A spool of filler wire turns on the side of a welding robot. It needs a cover that keeps out dust and fingers but lets the operator see how much wire is left. It must come off quickly for a new spool. 200 a year.

Work from the face of a clear back disc, 326 mm in diameter, with the spool's axle at its centre. The spool is 280 mm across and lies from 14 to 114 mm out; its hand nut reaches 129 mm. The axle ends at 132.6 mm with an M6 thread.

Wire comes off a winding of 150 to 266 mm and goes to an inlet 172 mm from the axle. It crosses the cover's side 64 mm out, wandering about 11 mm each way, and may not touch. The wire can be live.

Polycarbonate is clear, tough and an insulator. At 200 a year a dome drawn hot over a single raised tool is the simplest way to this depth. The sheet starts at 3.3 mm. The dome has about 2.5 times the area of the flat blank, which leaves a wall of 1.3 mm on average, close to the 1.4 mm drawn. The top touches the tool first and would stay thick while the sides went thin, so the hot sheet is blown into a bubble before the tool rises into it, which evens them out.

The rim is 320 mm across, inside the back disc's edge and clear of the wire inlet. The sides lean in by 7 mm over their height, so the part leaves its tool, and still clear the spool by more than 10 mm. A 16 mm radius at the top keeps the sheet from thinning at a sharp corner.

The dome is 134 mm deep, so its top rests on the axle's end at 132.6 mm, just clear of the hand nut. One M6 screw in the middle holds it: one screw to undo for a new spool.

The wire leaves through the side under a hood, which is formed with the dome and covers the wire as far as the inlet. A plain 50 mm hole would miss the brief: a finger needs only about 12 mm, and the wire can be live in the hole and on its bare way to the inlet. A smaller hole is no cure, since the wire alone sweeps 22 mm.

The inlet hangs from a shelf of the spool's bracket, whose underside lies 178 mm above the axle. That shelf is the hood's roof: the hood's sides and its front, 90 mm out, end 3 mm below it. At the back the hood passes the disc's edge and ends 3 mm from the bracket, so no finger gets in. It is about 63 mm wide inside beside the wire, and stays at least 8 mm from it.

The hood is open toward the bracket. The wire is threaded first, and the cover then slides on over wire and inlet, so a new spool still takes one screw. The hood's sides lean in by 4 mm to leave the tool, and its corners have a radius of 8 mm against thinning. The tool carries it on past the shelf's underside, and it is cut open there when the rim is trimmed.

The inlet is steel and touches the wire, so its head above the shelf can be live too. This cover doesn't reach it: the inlet's designer is asked for an insulating sleeve over the head, 20 mm long.

The part in build123d (millimetres):

```python
"""Spool guard."""

import math
from typing import NamedTuple
from build123d import *

class Holes(NamedTuple):
    """Like holes in the face that looks toward out at level. kind: through, ream, pin (reamed, blind), flat (blind, flat floor), tap (blind) or nut (tapped through). sink: diameter and height of a counterbore above that face."""
    out: str
    level: float
    spots: list
    d: float
    depth: float
    kind: str = "through"
    sink: tuple = None


class Seat(NamedTuple):
    """A round machined seat: its floor at level, height of metal above that, the diameter that is already open, and its lead-in if it is a fit."""
    out: str
    level: float
    at: tuple
    d: float
    height: float
    rough: float = 0
    lead: float = None


class Flat(NamedTuple):
    """A milled face at level over box (u0, v0, u1, v1), with the height of metal above it and the radius of its corners."""
    out: str
    level: float
    box: tuple
    height: float
    corner: float = 32


def polar(r, angle, at=(0, 0)):
    return at[0] + r * math.cos(math.radians(angle)), at[1] + r * math.sin(math.radians(angle))


def oblong(u0, v0, u1, v1, r):
    return [(u0 + r, v0 + r, r), (u1 - r, v0 + r, r), (u1 - r, v1 - r, r), (u0 + r, v1 - r, r)]


MID = (0, 0)
PITCH = {3: 0.5, 4: 0.7, 5: 0.8, 6: 1, 8: 1.25, 10: 1.5, 12: 1.75, 16: 2}  # ISO coarse threads
CLEAR = {3: 3.4, 4: 4.5, 5: 5.5, 6: 6.6, 8: 9, 10: 11, 12: 13.5, 16: 18}  # ISO 273
SPOOL_RIM_D = 326  # the back disc
SPOOL_GUARD_D = 320
SPOOL_GUARD_DEPTH = 134
SPOOL_GUARD_WALL = 1.4
WIRE_EXIT_ANGLE = 24  # the guard's x slopes up by this when it is fitted; the hood stands square to the level shelf
HOOD_SIDES, HOOD_FOOT, HOOD_FRONT, HOOD_TOP, HOOD_CORNER, HOOD_LEAN = (-94, -22), -1, 90, 175, 8, 4  # its top ends 3 below the shelf, its foot 3 from the bracket


def spot(axis, at, level):
    """The point at level along an axis, at a place across it."""
    u, v = at[:2]
    return Vector({"x": (level, u, v), "y": (u, level, v), "z": (u, v, level)}[axis[-1]])


def way(out):
    return spot(out, MID, -1 if out[0] == "-" else 1)


def on(out, at, level, turn=0):
    """The frame on a face that looks toward out; its x lies turn degrees from the first axis across."""
    return Plane(spot(out, at, level), spot(out, polar(1, turn), 0), way(out)).location


def outline_face(outline, axis="z", level=0):
    pairs = list(zip(outline, outline[1:] + outline[:1]))
    normals = [math.degrees(math.atan2(b[1] - a[1], b[0] - a[0]) - math.acos((a[2] - b[2]) / math.dist(a[:2], b[:2]))) for a, b in pairs]
    edges = []
    for (a, b), before, after in zip(pairs, normals[-1:] + normals, normals):
        swing = (after - before) % 360 - 360 * (a[2] < 0)
        if a[2]:
            edges.append(Edge.make_three_point_arc(*(spot(axis, polar(a[2], before + swing * k / 2, a), level) for k in range(3))))
        edges.append(Edge.make_line(spot(axis, polar(a[2], after, a), level), spot(axis, polar(b[2], after, b), level)))
    return Face(Wire(edges))


def pad(outline, axis, start, end, edge=0, draft=0):
    """An outline extruded along an axis, drafted toward its end and rounded there."""
    toward, face = spot(axis, MID, end - start).normalized(), outline_face(outline, axis, start)
    with BuildPart() as solid:
        extrude(face if face.normal_at().dot(toward) > 0 else -face, amount=abs(end - start))
        if draft:
            sides = [f for f in solid.faces() if abs(f.normal_at().dot(toward)) < 0.5]
            add(solid.solid().draft(sides, Plane(spot(axis, MID, start), z_dir=toward), draft), mode=Mode.REPLACE)
        if edge:
            fillet(solid.faces().sort_by(Axis((0, 0, 0), toward))[-1].edges(), edge)
    return solid.part


def corners(profile):
    """A turned profile as (radius, height), with its chamfers cut."""
    points, out = [Vector(p[0] / 2, p[1]) for p in profile], []
    for k, (p, here) in enumerate(zip(profile, points)):
        out += [here + (points[(k + step) % len(points)] - here).normalized() * p[2] for step in (-1, 1)] if len(p) > 2 else [here]
    return [(p.X, p.Y) for p in out]


def spun(profile, axis="z", at=MID, rounds=False):
    """A profile revolved about an axis. With rounds, its third numbers are radii."""
    across, along = spot(axis, (1, 0), 0), spot(axis, MID, 1)
    with BuildPart() as solid:
        with BuildSketch(Plane(spot(axis, at, 0), across, across.cross(along))) as half:
            Polygon(*corners([p[:2] for p in profile] if rounds else profile), align=None)
            for p in profile:
                if rounds and len(p) > 2:
                    fillet(half.vertices().sort_by_distance((p[0] / 2, p[1], 0))[0], p[2])
        revolve(axis=Axis(spot(axis, at, 0), along))
    return solid.part


def drill_depth(holes):
    """How deep the drill goes ahead of the tap or reamer in a blind hole."""
    return holes.depth + (1.5 if holes.kind == "pin" else 2.5 * PITCH[holes.d])


def cutters(cuts):
    """The room that faces, seats and holes take out of a piece."""
    out = []
    for cut in cuts:
        sense = -1 if cut.out[0] == "-" else 1
        if isinstance(cut, Flat):
            out.append(pad(oblong(*cut.box, cut.corner), cut.out, cut.level, cut.level + sense * (cut.height + 0.5)))
        elif isinstance(cut, Seat):
            lead = cut.lead or 0
            mouth = [(cut.d, cut.height - lead), (cut.d + 2 * lead + 0.4, cut.height + 0.2)] if lead else [(cut.d, cut.height + 0.2)]
            out.append(spun([(d, cut.level + sense * h) for d, h in [(0, 0), (cut.d, 0), *mouth, (0, cut.height + 0.2)]], cut.out, cut.at))
        else:
            top = [(0, cut.sink[1] + 0.5), (cut.sink[0], cut.sink[1] + 0.5), (cut.sink[0], 0), (cut.d, 0)] if cut.sink else [(0, 0.2), (cut.d, 0.2)]
            floor = -cut.depth - 0.2 * (cut.kind != "flat")
            end = [(cut.d, floor), (0, floor)]
            if cut.kind in ("tap", "pin"):
                core = round(cut.d - (0.2 if cut.kind == "pin" else PITCH[cut.d]) + 0.01, 1)
                end = [(cut.d, -cut.depth), (core, -cut.depth), (core, -drill_depth(cut)), (0, -drill_depth(cut) - 0.18 * core)]
            hole = spun(top + end)
            out += [on(cut.out, at, cut.level) * hole for at in cut.spots]
    return out


def guard_profile(inward):
    """The spool guard's dome, so far inside its outer face."""
    top = SPOOL_GUARD_DEPTH - inward
    return [(SPOOL_GUARD_D - 2 * inward, 0.3), (SPOOL_GUARD_D - 14 - 2 * inward, top, 16 - inward), (0, top)]


def hood_outline(inward):
    """The sides and front of the wire's hood, seen from the shelf, so far inside their outer face."""
    (left, right), foot, reach = HOOD_SIDES, HOOD_FOOT - inward, HOOD_LEAN + HOOD_CORNER
    return [(left + inward, foot, 0), (right - inward, foot, 0),
            (right - reach, HOOD_FRONT - HOOD_CORNER, HOOD_CORNER - inward), (left + reach, HOOD_FRONT - HOOD_CORNER, HOOD_CORNER - inward)]


GUARD_CUTS = [Holes("+z", SPOOL_GUARD_DEPTH, [MID], CLEAR[6], SPOOL_GUARD_WALL)]
HOOD_TURN = Rot(0, 0, WIRE_EXIT_ANGLE)
skin = [spun(guard_profile(0) + [(0, 0.3)], rounds=True), HOOD_TURN * pad(hood_outline(0), "y", 0, -HOOD_TOP)]
rooms = [spun(guard_profile(SPOOL_GUARD_WALL) + [(0, -2), (SPOOL_RIM_D + 2, -2), (SPOOL_RIM_D + 2, 0.3)], rounds=True),  # the hood's foot clears the back disc
         HOOD_TURN * pad(hood_outline(SPOOL_GUARD_WALL), "y", 0, -HOOD_TOP - 5)]  # open to the shelf, to the bracket and into the dome
cuts = GUARD_CUTS

with BuildPart() as piece:
    add(skin)
    for room in rooms:
        add(room, mode=Mode.SUBTRACT)
    for cut in cuts:
        add(cutters([cut]), mode=Mode.SUBTRACT)

result = piece.part
```
